A specimen tray that rolls up to 90° each way needs a floor under its steel rim, which is made of 25 mm square tube and measures 566 × 290 mm outside. From the tray's centre, the floor carries two head-holder posts at x = −107, y = ±82 mm, each with two M5 threads 20 mm apart along y; an amplifier box with M4 fixings at x = −212, y = −29 and 95 mm; and M5 screws that rise through the rim at (140, 132.5), (150, −132.5) and (−264, −132.5) mm. The specimen weighs up to 50 N, is tied down by M4 screws spread over the half with positive x, and may spill saline; one floor is made a year.

The rim is steel and its opening is 516 × 240 mm, so a welded steel sheet closes it and also keeps it square.

At 2 mm thickness, 50 N at the middle bends a simply supported sheet by about 0.0165 × 50 × 240²/154,000 = 0.3 mm. The weld makes it stiffer. The finished tray is painted against saline. Paint does not reach the lap between rim and sheet, and the weld is stitched and leaves it open between the stitches, so a bead of paintable sealant must go all round the inside of the rim, and another all round the sheet's outer edge, after welding and before painting.

The sheet is 556 × 280 mm, 5 mm inside the rim's outline on every side. That step gives the weld a corner to lie in, and hides the sheet's edge.

Seven 5.5 mm holes pass the M5 screws of posts and rim. The box and seven tie-down points need threads, but 2 mm holds too few turns of M4. Nine 5.4 mm holes therefore take self-clinching nuts. They are laser-cut small and reamed, since these nuts need a true hole.

The model, in FreeCAD:

```python
"""Tray floor."""

import FreeCAD as App
import Part
from FreeCAD import Vector

CLEAR = {3: 3.4, 4: 4.5, 5: 5.5, 6: 6.6, 8: 9, 10: 11, 12: 13.5}
CLINCH = {3: (4.2, 6.3, 1.5), 4: (5.4, 7.9, 2)}  # self-clinching nuts: shank, body, height
TRAY_L = 566
TRAY_W = 290
RIM = 25
RIM_Y = TRAY_W / 2 - RIM / 2
FLOOR_T = 2
FLOOR_INSET = 5
PEG_X = 140
TIE_POST_X = (150, -264)
TIE_DOWNS = ((150, 56), (150, -56), (130, 38), (180, 0), (50, 0), (10, -56), (236, -50))
BRIDGE_X = -107
POST_Y = 82
BOX_FIXING = 124
PREAMP_AT = (-212, 33)

POSTS = [(BRIDGE_X, side * POST_Y) for side in (-1, 1)]
POST_SCREWS = [(x, y + side * 10) for x, y in POSTS for side in (-1, 1)]
RIM_POSTS = [(PEG_X, RIM_Y), *[(x, -RIM_Y) for x in TIE_POST_X]]
PREAMP_SCREWS = [(PREAMP_AT[0], PREAMP_AT[1] + side * BOX_FIXING / 2) for side in (-1, 1)]

length = TRAY_L - 2 * FLOOR_INSET
width = TRAY_W - 2 * FLOOR_INSET
floor = Part.makeBox(length, width, FLOOR_T, Vector(-length / 2, -width / 2, 0))
floor = floor.makeFillet(3, [e for e in floor.Edges if e.BoundBox.ZLength > FLOOR_T / 2])

holes = []
for size, places in ((CLEAR[5], POST_SCREWS + RIM_POSTS), (CLINCH[4][0], [*PREAMP_SCREWS, *TIE_DOWNS])):
    for x, y in places:
        holes.append(Part.makeCylinder(size / 2, FLOOR_T + 2, Vector(x, y, -1)))

result = floor.cut(holes)
Part.show(result)
```
